Lower half of a drone's tilting camera housing. Datum: tilt axis at mid-width; x left, y aft, z up. The upper half meets it at z 0.

- Servo: x −5.2 to 9.3, y −4.1 to 11.9, z ±4.1.
- Camera: 8.4 mm square, y −7.0 to −4.4; its 4.6 mm lens looks forward past y −11.
- Fixed journals, 6.95 mm, enter from both sides to x ±10.2. The eyes beyond them start at x ±14.8.
- 1.4 mm screws enter the upper half at x ±8.2, y −6.7. Its screw holes have recesses 2.3 mm wide, 0.6 deep.
- A faceplate of 23.4 × 15 mm is glued to the front.
- The camera's 6 mm flex leaves aft on the centre line, the servo's wires at x −9. Both stay still outside while the housing tilts nose-down by 90°.
- Stay within 15 mm of the axis and, beyond 10 mm, within x ±13.
- 200,000 a year.

Camera and servo drop in from above, so this half is an open shell moulded in ABS along z. Its walls are 1.1 mm, and it is 25 mm wide and 8.3 mm deep. Its farthest corner lies about 14.4 mm from the axis, inside the 15 mm limit.

A half drum at each side reaches x ±14.5 and carries half of a 7.2 mm bore for the journal. Ribs locate the servo and camera, so neither needs screws.

The cables set the most visible feature. As the housing tilts, they swing relative to it from aft toward the underside. Two slots, 3.6 and 6.8 mm wide, therefore run through the tail and the floor. The flex is glued to a rib ahead of its slot, so its movement does not reach the camera.

The screws sink in wells from below. A short spigot round each enters the upper half's recess and lines up the seam.

The model, in build123d:

```python
"""Pod bottom."""

import functools
import math
from build123d import *

WALL, RIB = 1.2, 1.0
CORE_DRAFT = 0.7
PLAY = 0.1
SMALL_CLEAR = 1.7
SMALL_BOSS = 3.2
SMALL_WELL = 3.1
FLEX_T = 0.2
FLEX_W = 6.0
POD_HALF, POD_H, POD_FRONT, POD_TAIL, POD_WALL = 12.5, 8.3, -10.2, 13.4, 1.1
FACE_HALF = 11.7
FACE_H = 7.5
LENS_D = 4.6
DRUM_D = 14.0
DRUM_END = 14.5
JOURNAL_D = 7.0
SERVO_X, SERVO_Y, SERVO_HALF = (-5.2, 9.3), (-4.1, 11.9), 4.1
POD_SCREW = (8.2, -6.7)
MODULE = 8.4
SUB = Mode.SUBTRACT


def tan(degrees):
    return math.tan(math.radians(degrees))


def pairs(*places):
    """Each place and its mirror image."""
    return [(side * p[0], *p[1:]) for p in places for side in (1, -1)]


def cone(at, d_root, d_tip, root, tip):
    plane = Plane((at[0], at[1], root), x_dir=(1, 0, 0), z_dir=(0, 0, tip - root))
    return Solid.make_cylinder(d_tip / 2, abs(tip - root), plane) if d_root == d_tip else Solid.make_cone(d_root / 2, d_tip / 2, abs(tip - root), plane)


def posts(places, d, root, tip, draft=CORE_DRAFT):
    """Bosses or cored holes along z: d across at the tip, wider toward the root."""
    return [cone(at, d + 2 * abs(tip - root) * tan(draft), d, root, tip) for at in places]


def grown(outline, by):
    """A polygon with every side moved outward."""
    area = sum(a[0] * b[1] - a[1] * b[0] for a, b in zip(outline, outline[1:] + outline[:1]))
    out = []
    for a, b, c in zip(outline[-1:] + outline[:-1], outline, outline[1:] + outline[:1]):
        n, m = (Vector(q[1] - p[1], p[0] - q[0]).normalized() * math.copysign(1, area) for p, q in ((a, b), (b, c)))
        shift = (n + m) * (by / (1 + n.dot(m)))
        out.append((b[0] + shift.X, b[1] + shift.Y))
    return out


def prism(outline, root, tip, draft=CORE_DRAFT, plane=Plane.XY):
    """A rib, pad or pocket: the outline is its tip, and it widens toward its root."""
    ends = ((grown(outline, abs(tip - root) * tan(draft)), root), (outline, tip))
    return Solid.make_loft([Wire.make_polygon([plane.from_local_coords((x, y, z)) for x, y in points]) for points, z in ends], ruled=True)


def rectangle(x0, x1, y0, y1):
    return [(x0, y0), (x1, y0), (x1, y1), (x0, y1)]


def rib(x0, x1, y0, y1, root, tip, draft=CORE_DRAFT):
    return prism(rectangle(x0, x1, y0, y1), root, tip, draft)


def both(*shapes):
    """Each shape on the left, and its mirror image on the right."""
    return [s for shape in shapes for s in (shape, shape.mirror(Plane.YZ))]


def facet(a, b, c, out):
    """The plane through three points, facing the way out."""
    normal = (Vector(b) - Vector(a)).cross(Vector(c) - Vector(a))
    return a, tuple(normal * math.copysign(1, normal.dot(Vector(out))))


def faceted(facets, wall=0.0, blank=None, twin=True):
    """What lies behind all facets (point, outward direction) and their mirror images, a wall's thickness in."""
    solid = blank or Solid.make_box(300, 300, 300, Plane((-150, -150, -150)))
    for point, normal in facets:
        for side in (1, -1) if twin and normal[0] else (1,):
            n = Vector(side * normal[0], *normal[1:]).normalized()
            solid = solid.split(Plane(Vector(side * point[0], *point[1:]) - n * wall, z_dir=n), Keep.BOTTOM).solid()
    return solid


def on_axis(d_root, d_tip, root, tip, at=(0, 0)):
    """A round about the tilt axis, or about a line beside it at (y, z)."""
    return Location(Plane.YZ) * cone(at, d_root, d_tip, root, tip)


@functools.cache
def pod_form(wall=0.0):
    """The upper half of the pod, running on below its seam."""
    lean = tan(CORE_DRAFT)
    form = faceted([((POD_HALF, 0, 0), (1, 0, lean)), ((0, POD_FRONT, 0), (0, -1, lean)), ((0, POD_TAIL, 0), (0, 1, lean)), ((0, 0, POD_H), (0, 0, 1)),
                    facet((0, 4, POD_H), (1, 4, POD_H), (0, POD_TAIL, 5.4), (0, 0, 1))], wall, rib(-30, 30, -30, 30, -2, 30, 0))
    form = form.fillet(2.4 - wall, [e for e in form.edges() if abs(e.center().X) > 8 and min(v.Z for v in e.vertices()) > 2])
    form = faceted([facet((FACE_HALF, POD_FRONT, 0), (POD_HALF, POD_FRONT + 3, 0), (FACE_HALF - 0.1, POD_FRONT, 8), (1, 0, 0)), facet((0, POD_FRONT, FACE_H), (1, POD_FRONT, FACE_H), (0, POD_FRONT + 3, POD_H), (0, 0, 1))], wall, form)
    drums = faceted([((DRUM_END, 0, 0), (1, 0, lean))], wall, on_axis(DRUM_D - 2 * wall, DRUM_D - 2 * wall, -20, 20)) & rib(-30, 30, -30, 30, -2, 30, 0)
    return form.fuse(drums)


def pod_half():
    """What both halves share: the shell, the journals' bores, the lens hole and the ribs round camera and servo."""
    inside = pod_form(POD_WALL / 2)
    with BuildPart() as part:
        add(pod_form())
        add(pod_form(POD_WALL), mode=SUB)
        ribs = [rib(SERVO_X[0] - 0.15 - WALL, SERVO_X[0] - 0.15, -3, 9, 9, 1.5), rib(SERVO_X[1] + 0.15, POD_HALF, 4.5, 10, 9, 1.5)]
        ribs += [rib(x, x + RIB, SERVO_Y[0], SERVO_Y[1], 9, SERVO_HALF + 0.05) for x in (SERVO_X[0] - 0.3, 5.5)]
        ribs += both(rib(MODULE / 2 + 0.15, MODULE / 2 + 0.15 + RIB, POD_FRONT + 0.5, SERVO_Y[0] - 0.2, 9, 1.5)) + [rib(-RIB / 2, RIB / 2, POD_FRONT + 0.5, SERVO_Y[0] - 1.5, 9, MODULE / 2 + 0.05)]
        add([r & inside for r in ribs])
        add([p & inside for p in posts(pairs(POD_SCREW), SMALL_BOSS, 9, 0)])
        add([rib(-30, 30, -30, 30, -5, 0, 0), on_axis(JOURNAL_D + 2 * PLAY, JOURNAL_D + 2 * PLAY, -16, 16) & rib(-20, 20, -5, 5, -5, 5, 0).cut(rib(-11, 11, -6, 6, -6, 6, 0))], mode=SUB)
        with BuildSketch(Plane.XZ.offset(-POD_FRONT + 1)):
            Circle(LENS_D / 2 + PLAY)
        extrude(amount=-2.3, mode=SUB)
    return part.part


CABLE_SLOT, SLOT_FRONT, FLEX_RUN = (-10.4, -6.8), -1.6, -5.2
POD_SCREW_SEAT = -1.2


def pod_slots(grow=0.0):
    """The servo's wires and the camera's flex each have a slot that is open to the seam."""
    return [rib(x0 - grow, x1 + grow, SLOT_FRONT - grow, POD_TAIL + 1, 1, -9) for x0, x1 in (CABLE_SLOT, (-FLEX_W / 2 - 0.4, FLEX_W / 2 + 0.4))]


with BuildPart() as part:
    add(pod_half().mirror(Plane.XY))
    add([p & pod_form(POD_WALL / 2).mirror(Plane.XY) for p in posts(pairs(POD_SCREW), SMALL_WELL + 1.8, -9, -0.1)])
    add(posts(pairs(POD_SCREW), SMALL_BOSS - 1.0, -0.2, 0.5, 0))
    add(posts(pairs(POD_SCREW), SMALL_WELL, -9, POD_SCREW_SEAT), mode=SUB)
    add(posts(pairs(POD_SCREW), SMALL_CLEAR - 0.2, -2, 1, 0), mode=SUB)
    add(pod_slots(), mode=SUB)
    # the flex is glued to a rib, and lies flat under the servo
    add(rib(-MODULE / 2 - 0.5, MODULE / 2 + 1.8, SLOT_FRONT - 0.3 - RIB, SLOT_FRONT - 0.3, -POD_H + 0.5, FLEX_RUN - FLEX_T / 2))

result = part.part
```
